A 250 VA control transformer needs its input winding, wound first on the bobbin, with the output winding over it.

- Supply: 400 V, 50 to 60 Hz, 0.7 A all day in 40 C air. Insulation class B.
- Core: 1,840 mm2 of iron inside the coil, at no more than 1.40 T at 50 Hz.
- Loss: at most 10 W at 0.7 A, with the copper hot (1.35 times its cold resistance).
- Bobbin tube: 35.2 x 63 mm outside, corners 1.2 mm, flanges 44.6 mm apart.
- Tape margins of 4.1 mm fill both ends of the winding space and must stay free of wire.
- On the tube's long sides, inside the core's window, the build may reach 6.9 mm. The 35.2 mm wide heads lie outside the core.
- The coil is later impregnated with resin.
- 30,000 a year.

The core sets the turns. At 1.40 T and 50 Hz it gives 4.44 x 50 x 1.40 x 0.00184 = 0.57 V a turn, so 400 V takes 700 turns.

I wind them in layers from 0.5 mm enamelled copper, at most 0.566 mm over the enamel. The margins leave 36.4 mm, which holds 64 turns a layer, so 11 layers are needed. With 6% for layers that bow off the flat sides, the build is 11 x 0.566 x 1.06 = 6.6 mm, within the 6.9 mm allowed.

About 150 m of wire has 13.2 ohm cold, and loses 1.35 x 13.2 x 0.7² = 8.7 W hot. Wire of 0.45 mm would lose about 10.6 W. Wire of 0.56 mm with the same enamel would need 13 layers and 8.6 mm.

The outline is 48.4 x 77.3 mm. I allow 8% more build at the heads, where the layers bulge, and corners that round off to 9.4 mm.

The model, in FreeCAD:

```python
"""Primary winding."""

import math

import FreeCAD as App
import Part
from FreeCAD import Vector

CORE_W = 96
WINDOW_H = CORE_W / 2
CORE_PLAY = 0.4
YOKE_SEAT = 0.3  # the flanges are thinner inside the windows
BOBBIN_H = WINDOW_H - CORE_PLAY + 2 * YOKE_SEAT
FLANGE_T = 1.8
TUBE_W, TUBE_L, TUBE_R = 35.2, 63, 1.2
PRIMARY = {"turns": 700, "wire": 0.5, "volts": 400, "amps": 0.7}  # 11 layers; 1.4 T in the core
PRIMARY_OD = 0.566
INNER_MARGIN = 4.1
BOW = 1.06  # the layers stand off the tube's flat sides
HEAD_SWELL, CORNER_SWELL = 1.08, 1.25  # they bulge further at the heads, where the leads cross, and round off at the corners
COIL_H = BOBBIN_H - 2 * FLANGE_T
PRIMARY_H = COIL_H - 2 * INNER_MARGIN
PRIMARY_BUILD = math.ceil(PRIMARY["turns"] / (PRIMARY_H // PRIMARY_OD)) * PRIMARY_OD * BOW
start = 0
build = PRIMARY_BUILD
height = PRIMARY_H


def rounded_block(off):
    w = TUBE_W + 2 * off
    l = TUBE_L + 2 * off * HEAD_SWELL
    block = Part.makeBox(w, l, height, Vector(-w / 2, -l / 2, 0))
    corners = [e for e in block.Edges if abs(e.CenterOfMass.z - height / 2) < 1e-6]
    return block.makeFillet(TUBE_R + off * CORNER_SWELL, corners)


layer = rounded_block(start + build).cut(rounded_block(start))

result = layer
Part.show(result)
```
